- Purpose: holds a drone's folded arm during transport, and carries a small radio antenna beneath it.
- Datum: on the vertical outer face of a side beam, midway between two M5 threads that lie 18 mm to each side along the beam.
- Arm: a 48 mm carbon tube. Folded, its axis is level with the datum, 85 mm out from the face, and crosses at 8 degrees to the beam. It comes in from outside.
- It goes in and out by hand, without tools, and should be held with about 80 N.
- Antenna: 14 g, on an M4 screw parallel to the beam, 76 mm out and 46 mm below the datum.
- Room: another folded arm passes 40 mm above the datum.
- Exposure: sun, pesticide, vibration.
- Quantity: 6,000 a year.

The tube must snap in again and again without a scratch and without a moving catch, so the jaws themselves have to give. TPU of 55 Shore D does this and is moulded in one piece with the foot.

The mouth narrows to 43 mm, which makes the 48 mm tube spread the jaws by 5 mm. Behind it the seat is 49 mm high, but 51 mm deep: across a clip 20 mm wide, a tube at 8 degrees shifts by 2.8 mm.

The jaws are thick, and solid TPU would sink and cool slowly. Hexagonal holes 6.4 mm across their corners run right through and leave a honeycomb of thin walls. The top stays about 38 mm above the axis, under the other arm.

A foot 4 mm thick and 50 mm long spreads the pull over two M5 screws. The antenna hangs from an eye on a short stem under the lower jaw, with 3.6 mm of wall beside its 4.4 mm hole.

CAD program (CadQuery, mm):

```python
"""Antenna clip. From the datum, x points out from the beam, y down and z along the beam."""

import math
import cadquery as cq

ARM_ANGLE = 36  # from the cross beams
ELBOW_X, ELBOW_Y = 180, 242  # where an arm's axis meets its cross beam's
BLOCK_LENGTH = 82
FOLD = 134
SIDE_X = 156
SIDE_W = 22
SIDE_OUT = SIDE_X + SIDE_W / 2
HINGE_PIN = (0, 36)
TUBE_D = 48
CLIP_Y, CLIP_W, CLIP_SCREW = 108, 20, 18
WHIP_X = 243
WHIP_DROP = 46
Z = cq.Vector(0, 0, 1)


def polar(r, degrees):
    return r * math.cos(math.radians(degrees)), r * math.sin(math.radians(degrees))


def slope(degrees):
    return math.tan(math.radians(degrees))


def oblong(w, h, r=0, at=(0, 0)):
    return [(at[0] + a * w / 2, at[1] + b * h / 2, r) for a, b in ((1, 1), (-1, 1), (-1, -1), (1, -1))]


def span(x0, x1, y0, y1, r=0):
    return oblong(abs(x1 - x0), abs(y1 - y0), r, ((x0 + x1) / 2, (y0 + y1) / 2))


def across_x(half):
    """An outline from its half on one side of the x axis."""
    return half + [(p[0], -p[1], *p[2:]) for p in reversed(half) if p[1]]


def outline(points, level=0.0, inset=0.0):
    """The wire through corners (x, y) or (x, y, radius), moved in by inset."""
    if sum(a[0] * b[1] - a[1] * b[0] for a, b in zip(points, points[1:] + points[:1])) < 0:
        points = points[::-1]
    spots, corners, edges = [cq.Vector(p[0], p[1], level) for p in points], [], []
    for i, p in enumerate(points):
        come = (spots[i] - spots[i - 1]).normalized()
        go = (spots[(i + 1) % len(spots)] - spots[i]).normalized()
        turn = math.atan2(come.cross(go).z, come.dot(go))
        tip = spots[i] + (Z.cross(come) + Z.cross(go)) * (inset / (1 + come.dot(go)))
        r = max(p[2] - inset * math.copysign(1, turn), 0.3) if len(p) > 2 and p[2] else 0
        run = r * math.tan(abs(turn) / 2)
        if run > 1e-6:
            middle = tip + (go - come).normalized() * (r / math.cos(turn / 2) - r)
            corners.append((tip - come * run, middle, tip + go * run))
        else:
            corners.append((tip, None, tip))
    for (a, middle, b), following in zip(corners, corners[1:] + corners[:1]):
        if middle is not None:
            edges.append(cq.Edge.makeThreePointArc(a, middle, b))
        if (following[0] - b).Length > 1e-5:
            edges.append(cq.Edge.makeLine(b, following[0]))
    return cq.Wire.assembleEdges(edges)


def stack(points, levels):
    """A loft of one outline through (level, inset) pairs."""
    return cq.Solid.makeLoft([outline(points, z, inset) for z, inset in levels], True)


def drafted(points, z0, z1, draft=1.0):
    """A prism from z0 that narrows toward z1."""
    return stack(points, [(z0, 0), (z1, abs(z1 - z0) * slope(draft))])


def parted(points, z0, z1, draft=1.0, parting=0.0):
    """A prism with draft both ways from the parting; a negative draft makes a waisted hole."""
    return stack(points, [(z, abs(z - parting) * slope(draft)) for z in (z0, parting, z1)])


PIN_X = ELBOW_X + polar(BLOCK_LENGTH, -ARM_ANGLE)[0] + polar(HINGE_PIN[1], 90 - ARM_ANGLE)[0]
PIN_Y = ELBOW_Y - polar(BLOCK_LENGTH, -ARM_ANGLE)[1] - polar(HINGE_PIN[1], 90 - ARM_ANGLE)[1]
TOE_IN = FOLD - 90 - ARM_ANGLE
CLIP_REACH = PIN_X + HINGE_PIN[1] / polar(1, TOE_IN)[0] - (PIN_Y + CLIP_Y) * slope(TOE_IN) - SIDE_OUT

c, half = CLIP_REACH, CLIP_W / 2
jaw = across_x([(0, 17), (c - 48, 18, 12), (c - 22, 39, 26), (c + 7, 37, 22), (c + 24, 28, 2.5), (c + 22, 22, 2)])
cells = [(9 + 7.4 * i, y) for i in range(6) for y in ((-8.4, 0, 8.4) if i % 2 == 0 else (-12.6, -4.2, 4.2, 12.6))]
cells += [(c + polar(r, a)[0], s * polar(r, a)[1]) for s in (1, -1) for r, a in ((31.5, 62), *((31, a) for a in range(76, 180, 15)), (39, 135), (39.5, 149))] + [(c - 31, 0)]
x = WHIP_X - SIDE_OUT
eye = [
    (x - 3.5, 35),
    (x - 3.5, WHIP_DROP - 5, 1.5),
    (x - 5.8, WHIP_DROP - 2.5, 4),
    (x - 5.8, WHIP_DROP + 5.8, 5.5),
    (x + 5.8, WHIP_DROP + 5.8, 5.5),
    (x + 5.8, WHIP_DROP - 2.5, 4),
    (x + 3.5, WHIP_DROP - 5, 1.5),
    (x + 3.5, 35),
]
pockets = [
    drafted([(px + polar(3.2, a)[0], py + polar(3.2, a)[1]) for a in range(0, 360, 60)], half + 0.1, -half - 0.1, 0.6)
    for px, py in cells
]
screws = (
    cq.Workplane("YZ")
    .workplane(offset=-1)
    .pushPoints([(0, CLIP_SCREW), (0, -CLIP_SCREW)])
    .circle(5.5 / 2)
    .extrude(6)
)

clip = (
    cq.Workplane(obj=parted(jaw, -half, half))
    .union(parted(eye, -half, half))
    .cut(parted(oblong(4.4, 4.4, 2.2, (x, WHIP_DROP)), -half, half, -1))
    .union(parted(span(0, 4, -16, 16, 1), -CLIP_SCREW - 7, CLIP_SCREW + 7, 0.5))
    .cut(parted(oblong(TUBE_D + 3.2, TUBE_D + 1, TUBE_D / 2, (c + 1.6, 0)), -half - 1, half + 1, -1))
    .cut(parted(across_x([(c + 8, 21.6), (c + 17, 21.5), (c + 28, 26)]), -half - 1, half + 1, -1))
    .cut(cq.Compound.makeCompound(pockets))
    .cut(screws)
)

result = clip
```
